- Holds a lift's servo motor on the front of an upright backbone. The motor stands above its flange with the shaft pointing down to a belt.
- Datum: the backbone's flat face, its centre line, and the level of the motor's flange.
- Backbone: two M6 screws at ±29 mm, 18 mm above the flange level.
- Motor: 1.4 kg, flange 60 mm square, pilot 50 mm, four M5 on a 70 mm circle at 45°. Its axis is 56 mm from the face and must move 2 mm either way to tighten the belt.
- Belt: runs 22 mm below the flange level and pulls the shaft toward the backbone with up to 200 N.
- Belt guard: hangs below on four M3 screws at ±36 mm, 14 and 30 mm from the face.
- Indoors, 50 a year.

One bend joins the two faces that matter, so this is an angle of 3.04 mm mild steel, laser-cut, bent and zinc plated.

- The leg points up, because the backbone's screws lie above the flange. At 36 mm high it leaves 15 mm of steel above their centres.
- The foot reaches 96 mm out. The motor's flange ends at 88 mm when slid fully outward.
- The pilot hole and the four screw holes are slots, each 4 mm longer than wide. The motor slides ±2 mm and is then clamped, which saves a separate tensioner.
- The foot is 84 mm wide, to hold the guard's screws outside the motor.
- The belt's 200 N acts about 20 mm below the foot. With the motor's weight it bends the foot with some 4,700 N mm. At the inner row of guard holes, where the motor's own flange does not yet stiffen the foot, 77 mm of steel remains, and the stress is about 40 MPa.

CAD program (CadQuery, mm):

```python
"""Motor bracket. The backbone's face is y = 0, and y grows away from it; z = 0 is the foot's underside, so the motor's flange lies at z = 3.04."""

import math
import cadquery as cq

CLEAR = {2.5: 2.9, 3: 3.4, 4: 4.5, 5: 5.5, 6: 6.6, 8: 9, 10: 10.5}


def sin(degrees):
    return math.sin(math.radians(degrees))


def cos(degrees):
    return math.cos(math.radians(degrees))


def polar(r, angle):
    return (r * cos(angle), r * sin(angle))


def circle_of(d, count, start=0):
    return [polar(d / 2, start + k * 360 / count) for k in range(count)]


def pair(x, y):
    return [(-x, y), (x, y)]


def four(x, y, at=(0, 0)):
    return [(at[0] + i * x, at[1] + j * y) for j in (-1, 1) for i in (-1, 1)]


MID_T = 3.04
PROFILE = 30
REAR_POST_Y = -1
SPINE_Y = REAR_POST_Y + PROFILE / 2
SCREW_Y = 48
FOOT_Z = (267, 291)
END_SCREW_X = 29
PULLEY_TEETH = 24
BELT_PITCH = 5
BELT_L = 300
BELT_C = (BELT_L - PULLEY_TEETH * BELT_PITCH) / 2
MOTOR_Y, MOTOR_Z, MOTOR_SCREWS, MOTOR_PILOT = SCREW_Y - BELT_C, 261, circle_of(70, 4, 45), 50  # 60 mm servo flange
MOTOR_BRACKET = (84, 96, 36)  # wide, foot, leg
BELT_GUARD_Y = -8
BELT_GUARD_SCREWS = pair(36, 8)


def angle(wide, foot, leg, t):
    """A bent angle along x: its foot lies on z = 0 toward +y, its leg stands at y = 0."""
    return (
        cq.Workplane("YZ")
        .moveTo(2 * t, 0)
        .lineTo(foot, 0)
        .lineTo(foot, t)
        .lineTo(2 * t, t)
        .tangentArcPoint((t, 2 * t), relative=False)
        .lineTo(t, leg)
        .lineTo(0, leg)
        .lineTo(0, 2 * t)
        .tangentArcPoint((2 * t, 0), relative=False)
        .close()
        .extrude(wide / 2, both=True)
    )


def motor_slots():
    """Width and middle of the slots, 4 longer than wide, in which the motor slides to tension the belt."""
    y = SPINE_Y - MOTOR_Y
    return [(MOTOR_PILOT + 0.5, (0, y)), *((CLEAR[5], (px, y + py)) for px, py in MOTOR_SCREWS)]


MOTOR_BRACKET_SCREWS = pair(END_SCREW_X, sum(FOOT_Z) / 2 - MOTOR_Z + MID_T)

bracket = angle(*MOTOR_BRACKET, MID_T)
for w, at in motor_slots():
    bracket = bracket.cut(cq.Workplane("XY").center(*at).slot2D(w + 4, w, 90).extrude(MID_T))
bracket = bracket.cut(
    cq.Workplane("XZ").pushPoints(MOTOR_BRACKET_SCREWS).circle(CLEAR[6] / 2).extrude(-MID_T)
)
bracket = bracket.cut(
    cq.Workplane("XY")
    .pushPoints(four(*BELT_GUARD_SCREWS[1], (0, SPINE_Y - BELT_GUARD_Y)))
    .circle(CLEAR[3] / 2)
    .extrude(MID_T)
)

result = bracket
```
